This is the core of a dolly clamp's moving jaw: an actuator pushes it, and it pushes a sprung pad plate. Datum: the actuator rod's eye; x sideways, y toward the dolly, z up.

- Rod: 20 mm, ending at y 9, with a vertical 8 mm pin. Our stock pin grips 70 mm.
- Two 12 mm guide rods along y at x ±28, z 0, in plain bearings 14 mm outside, 15 long.
- Pad plate: its face is at y 11 and can come 1 mm nearer.
- Two springs, 13 mm outside and 16 long, press on it at x ±26, z −35.
- Limit switch at x 11.5, z −37: M8 x 1 neck, 16 long, which screws into the bar, flange in front; its plunger meets the plate 21 mm from the flange.

Keep 25 mm finger gaps to side walls at x ±64, a lid at z 51 and a block at y −35. The actuator gives 1,000 N; the pads push back at z −27. Wet area, 30 a year.

Six bores run along the clamp's stroke and one runs across it, all to be true to each other, so I mill the bar from 6061 plate and ream the bearing seats and the pin's hole. At 30 a year a casting would still need all of that machining. Paint protects it, with the seats, the pin's hole and the switch's thread masked.

The bar is 76 wide, 20 thick and 70 high.

- Width: it leaves 26 mm to the side walls, and 3 mm of metal outside the bearing seats.
- Thickness: the switch's flange sits at y −10, which puts its plunger on the plate. The block is then 25 mm away.
- Height: from z −47 to 23. It suits the stock pin, and leaves 5 mm of metal under the spring pockets and 28 mm to the lid.

The rod enters a 20.5 mm bore. The switch's hole is drawn plain at 8 mm, but is drilled to 7 mm and tapped M8 x 1. The springs sit in 14 mm pockets, 15 deep, which leaves a 5 mm floor. The corners are rounded to 6 mm. The pads' 1,000 N act 27 mm below the rod, and the two guide rods take that 27 Nm.

The part in build123d (millimetres):

```python
"""Pad bar. Its underside lies at z = 0, so the actuator rod's eye is at z = 47. The heights among the constants count from the floor."""

from build123d import *

LONG_GRIP = 70
CLAMP_Z = 165
CLAMP_ROD_D = 12
CLAMP_ROD_X = 28
EYE_BORE = 20.5
PIN_D = 8
PAD_BAR = (76, 20, LONG_GRIP)
PAD_BAR_Z = 118
PAD_SPRING_AT, PAD_POCKET = (26, 130), (14, 15)
PAD_SWITCH_AT = (11.5, 128)
LEAD_IN = 0.5
UP = (0, 0, 1)
LEFT = (1, 0, 0)
FORE = (0, -1, 0)
AFT = (0, 1, 0)
SIDES = (1, -1)
CUT = Mode.SUBTRACT


def outline(corners):
    """A polygon whose corners (x, y, radius) are rounded."""
    with BuildSketch() as sketch:
        Polygon(*[c[:2] for c in corners], align=None)
        for x, y, radius in (c for c in corners if len(c) == 3):
            fillet(sketch.vertices().sort_by_distance((x, y, 0))[0], radius)
    return sketch.sketch


def both_sides(half):
    """The corners of a shape that is symmetric about x = 0."""
    return [*half, *[(-c[0], *c[1:]) for c in reversed(half)]]


def frame(origin, z=UP, x=None):
    """A place whose z points the given way."""
    return Location(Plane(origin, x_dir=x or (AFT if z[0] else LEFT), z_dir=z))


def holes(places, d, depth=None, lead_in=False):
    with Locations(*places):
        if lead_in:
            CounterSinkHole(d / 2, d / 2 + LEAD_IN, depth, 90)
        elif depth:
            Cylinder(d / 2, depth, align=(Align.CENTER, Align.CENTER, Align.MAX), mode=CUT)
        else:
            Hole(d / 2)


def pad_outline():
    return outline(both_sides([(PAD_BAR[0] / 2, 0, 6), (PAD_BAR[0] / 2, PAD_BAR[2], 6)]))


_, t, h = PAD_BAR
axis = CLAMP_Z - PAD_BAR_Z
with BuildPart() as bar:
    extrude(Plane.XZ * pad_outline(), t / 2, both=True)
    holes([frame((0, -t / 2, axis), FORE)], EYE_BORE, t, lead_in=True)
    holes([frame((s * CLAMP_ROD_X, -t / 2, axis), FORE) for s in SIDES], CLAMP_ROD_D + 2, t, lead_in=True)
    holes([frame((s * PAD_SPRING_AT[0], t / 2, PAD_SPRING_AT[1] - PAD_BAR_Z), AFT) for s in SIDES], *PAD_POCKET, lead_in=True)
    holes([frame((PAD_SWITCH_AT[0], 0, PAD_SWITCH_AT[1] - PAD_BAR_Z), FORE)], 8)
    holes([(0, 0, h)], PIN_D, h, lead_in=True)

result = bar.part
```
